The robot's float holds two equal blocks, end to end, that carry most of its weight in water. Please design the block; ten a year.

Measure from the centre of its inner end, on the float's axis. The cavity is an ellipse, 108.8 × 51.8 mm, for 62.5 mm. It then closes in a dome at least 25.4 mm deep, where (depth/25.4)^2.3 + (size ratio)^2.3 = 1. Two 7 mm feet support the block from below, 20 mm either side of the middle, with tops 21.5 mm under the axis. They stand 42.5 mm along in one shell and 47.5 mm in the other. In one shell a 2 mm cord passes straight up through the axis, 5.5 mm from the inner end.

Each block must lift at least 1.15 N in sea water and survive 103 MPa.

Lift at 103 MPa calls for syntactic foam: glass spheres in epoxy, 608 kg/m³, rated to 116 MPa. The block's 315 cm³ weighs 191 g and lifts (1.03 − 0.608) × 315 = 133 g, or 1.3 N.

It is milled standing on its sawn inner end. Three straight-sided steps follow the dome, so a flat cutter reaches every outer face from above without 3D contouring:
- 107.8 × 50.8 mm to 62.5 mm
- 101 × 48 mm to 72.5 mm
- 79 × 37.6 mm to 80.5 mm

The first step leaves 0.5 mm all round for glue. A flat 21.5 mm below the axis rests on the feet, wherever they stand along it.

A 4 mm hole gives the cord 1 mm clearance all round. It runs crosswise, so it is drilled in a second setting, with the block lying on its flat. Both blocks have it, though only one needs it, so one program makes all ten.

The model, in FreeCAD:

```python
"""Buoyancy block. Half of the foam, standing on its inner end."""

import FreeCAD as App
import Part
from FreeCAD import Vector

FLOAT_C = 27.5
FLOAT_Z = 91
FLOAT_Y = (-69, 56)
FOAM_STEPS, FOAM_Z = [(53.9, 25.4, 62.5), (50.5, 24, 72.5), (39.5, 18.8, 80.5)], 69.5  # half width, half height, length
FOAM_Y = sum(FLOAT_Y) / 2
LINE_Y = -12
LINE_D = 2
Y = Vector(0, 1, 0)
Z = Vector(0, 0, 1)


def foam_section(a, c):
    """An ellipse with a flat, on which the foam rests on the shells' feet."""
    ellipse = Part.Face(Part.Wire(Part.Ellipse(Vector(0, 0, 0), a, c).toShape()))
    below = Part.makePlane(2 * a, c, Vector(-a, FOAM_Z - FLOAT_Z - c, 0))
    return ellipse.cut(below).Faces[0]


steps = [foam_section(a, c).extrude(Z * length) for a, c, length in FOAM_STEPS]
foam = steps[0].multiFuse(steps[1:]).removeSplitter()
foam = foam.cut(Part.makeCylinder((LINE_D + 2) / 2, 2 * FLOAT_C, Vector(0, FLOAT_C, FOAM_Y - LINE_Y), -Y))

result = foam
Part.show(result)
```
